We need the gear that passes drive from an upright shaft to a level axle in a robot's swivelling turret, at 1:1 and 90°. Distances are up from the point where the axes cross. The mating gear is acetal, with 20 teeth of module 0.6. The shaft is 2.5 mm steel, knurled, with a 4.2 mm head at its lower end whose upper face lies at 3.9. A plastic roof, which swivels about the shaft, begins at 8.0. The gear is pressed on in a hand press and must come to the right mesh by itself. It runs greased at 141 rpm and normally carries under 14 mN m. If hair jams everything, it sees 80 mN m for half a second. The yearly number is 200,000.

A 1:1 drive at 90° calls for a mitre gear, here with the same 20 teeth of module 0.6. PA6 is tough enough for the jam and runs better against acetal than acetal on itself would.

The toe face of the teeth is also the seat. The gear is pressed down the shaft until it meets the head at 3.9, which fixes the mesh without setting. The bore of 2.45 gives 0.05 of interference over 3.7 mm of length. A short 5.8 mm hub ends at 7.9, just clear of the roof.

In a jam the force at a mean radius of 5 mm is 80 / 5 = 16 N. On about 3.5 mm of face at a local module of 0.5 that is roughly 27 MPa at the tooth root, acceptable for half a second. The teeth are trimmed to a cylinder 12.9 mm across. The shape has no undercut, so a plain two-part mould makes it.

The part in build123d (millimetres):

```python
"""Shaft bevel."""

import functools
import math
from build123d import *

THIN = 1.5
DRAFT, CORE_DRAFT = 1, 0.6
LEAD = 0.3  # lead-in of bores and spigots
GRIP = 0.05
SHAFT_D = 2.5
CARRIER_H = 9.5
BEVEL_MODULE, BEVEL_TEETH, BEVEL_TOE, BEVEL_BACK, HUB_D = 0.6, 20, 3.9, 7.2, 6
BACKLASH = 0.12
CUT, KEEP = Mode.SUBTRACT, Mode.INTERSECT


def polar(r, angle, about=(0, 0)):
    return (about[0] + r * math.cos(math.radians(angle)), about[1] + r * math.sin(math.radians(angle)))


def lean(height, draft=DRAFT):
    return abs(height) * math.tan(math.radians(draft))


def figure(points, rounds=None):
    """A closed outline; rounds gives the radius at some of its corners."""
    if sum(a[0] * b[1] - a[1] * b[0] for a, b in zip(points, [*points[1:], points[0]])) < 0:
        corners = points[::-1]
    else:
        corners = points
    with BuildSketch() as s:
        Polygon(*corners, align=None)
        for radius in set((rounds or {}).values()):
            spots = [points[k] for k, r in rounds.items() if r == radius]
            fillet([v for v in s.vertices() if any(math.dist((v.X, v.Y), spot) < 1e-4 for spot in spots)], radius)
    return s.sketch


def flank(teeth, module):
    """Root, foot, flank and tip of half an involute tooth, as (radius, degrees from its middle)."""
    pitch, pressure = module * teeth / 2, math.radians(20)
    base, tip, root = pitch * math.cos(pressure), pitch + module, pitch - 1.25 * module
    involute = lambda a: math.tan(a) - a
    half = (module * math.pi - BACKLASH) / 2 / (2 * pitch) + involute(pressure)
    spot = lambda r: (r, math.degrees(half - involute(math.acos(min(1, base / r)))))
    foot = root + 0.22 * module
    return [(root, 180 / teeth), spot(foot), spot((foot + tip) / 2), spot(tip)]


def toothed(teeth, half):
    root, foot, middle, tip = half
    edges = []
    for k in range(teeth):
        at = lambda spot, side, n=k: polar(spot[0], n * 360 / teeth + side * spot[1])
        edges += [Edge.make_three_point_arc(at(foot, -1), at(middle, -1), at(tip, -1)), Edge.make_line(at(tip, -1), at(tip, 1)),
                  Edge.make_three_point_arc(at(tip, 1), at(middle, 1), at(foot, 1)), Edge.make_three_point_arc(at(foot, 1), at(root, 1), at(foot, -1, k + 1))]
    return Face(Wire(edges))


def bevel_outline(height):
    """The section of a mitre gear, at a height above its apex."""
    c, pitch = math.cos(math.radians(45)), BEVEL_MODULE * BEVEL_TEETH / 2
    over = lambda r: (r - pitch / c) * c
    return toothed(BEVEL_TEETH, [(height * (pitch + over(r)) / (pitch - over(r)), a / c) for r, a in flank(BEVEL_TEETH / c, BEVEL_MODULE)])


def turned(points, rounds=None, mode=Mode.ADD):
    """Revolves a (radius, height) profile about z."""
    add(revolve(Plane.XZ * figure(points, rounds), Axis.Z, mode=Mode.PRIVATE), mode=mode)


def post(d, z0, z1, draft=CORE_DRAFT, lead=0, mode=Mode.ADD):
    """A round boss that is d across at its free end, z1."""
    way = math.copysign(lead, z1 - z0)
    end = [(d / 2 + lean(lead, draft), z1 - way), (d / 2 - lead, z1)] if lead else [(d / 2, z1)]
    turned([(0, z0), (d / 2 + lean(z1 - z0, draft), z0), *end, (0, z1)], mode=mode)


def bore(d, z0, z1, lead=LEAD, draft=0):
    """A pin hole with a lead-in at its mouth, z0; with draft it narrows from there."""
    way = math.copysign(lead, z1 - z0)
    turned([(0, z0), (d / 2 + lead, z0), (d / 2, z0 + way), (d / 2 - lean(z1 - z0 - way, draft), z1), (0, z1)], mode=CUT)


def mitre_gear(hub_end):
    """Teeth and hub; the apex is the origin."""
    tip = BEVEL_MODULE * (BEVEL_TEETH / 2 + math.cos(math.radians(45)))
    with BuildPart() as p:
        loft([Plane.XY.offset(z) * bevel_outline(z) for z in (BEVEL_TOE, BEVEL_BACK)], ruled=True)
        Cylinder(tip, 3 * BEVEL_BACK, mode=KEEP)
        post(HUB_D - 0.2, BEVEL_BACK, hub_end, lead=LEAD)
    return p.part


@functools.cache
def make_shaft_bevel():
    end = CARRIER_H - THIN - 0.1
    with BuildPart() as p:
        add(mitre_gear(end))
        bore(SHAFT_D - GRIP, BEVEL_TOE, end)
    return p.part


result = make_shaft_bevel()
```
